Four cranks raise and lower a mower's cutting deck. Each is a flat plate, 8 mm thick, that needs a bearing housing welded through it.

- The housing turns about a fixed 16 mm pin, between two faces 37 mm apart.
- It holds two flanged bronze bushes, one from each end: 22 mm outside, 13 mm deep in the bore, flange 28 × 3 mm. They are sold oversize for an H7 bore.
- Side play of 0.5 mm is wanted at each face.
- The crank plate has a round end of 52 mm diameter, and its hole is cut to suit.
- Radial load up to 2.2 kN; slow swings of 47 degrees.
- Wet grass and dust.
- Make 1,600 a year.

Length comes first: 37 less two 3 mm flanges and two 0.5 mm gaps leaves 30 mm. The bushes fill 26 mm of that, so they never meet in the middle.

The outside is 34 mm. That gives a 6 mm wall round the bushes, and still leaves 9 mm of crank plate round the hole. On the two 16 mm bush lengths the load presses with 2,200 / (2 × 16 × 16) = 4.3 MPa, low for oil-soaked bronze.

I turn it from S235 bar, since it must weld to a mild steel plate and the bushes do the wearing. Welding would pull a finished bore out of round, so the bore is left small at the lathe and reamed to 22 mm afterwards. Chamfers of 0.5 mm lead the bushes in from both ends. The bore stays masked when the crank is coated.

CAD program (OpenSCAD, mm):

```openscad
// Crank hub.

$fn = 96;

PLATE = 4;
BODY_X = 466;
INNER_X = BODY_X - PLATE;
SILL_W = 20;
SILL_X = INNER_X - SILL_W;
BUSH_OD = 22;
BUSH_FLANGE_T = 3;
CRANK_HUB_D = 34;
BRACKET_X = 401;
END_PLAY = 0.5;
CRANK_HUB_X = BRACKET_X + PLATE + END_PLAY + BUSH_FLANGE_T;
CRANK_HUB_LEN = SILL_X - END_PLAY - BUSH_FLANGE_T - CRANK_HUB_X;

module ring(outside, bore, length, edge) {
    ri = bore / 2;
    ro = outside / 2;
    rotate_extrude()
        polygon([
            [ri + edge, 0],
            [ro - edge, 0],
            [ro, edge],
            [ro, length - edge],
            [ro - edge, length],
            [ri + edge, length],
            [ri, length - edge],
            [ri, edge]
        ]);
}

ring(outside = CRANK_HUB_D, bore = BUSH_OD, length = CRANK_HUB_LEN, edge = 0.5);
```
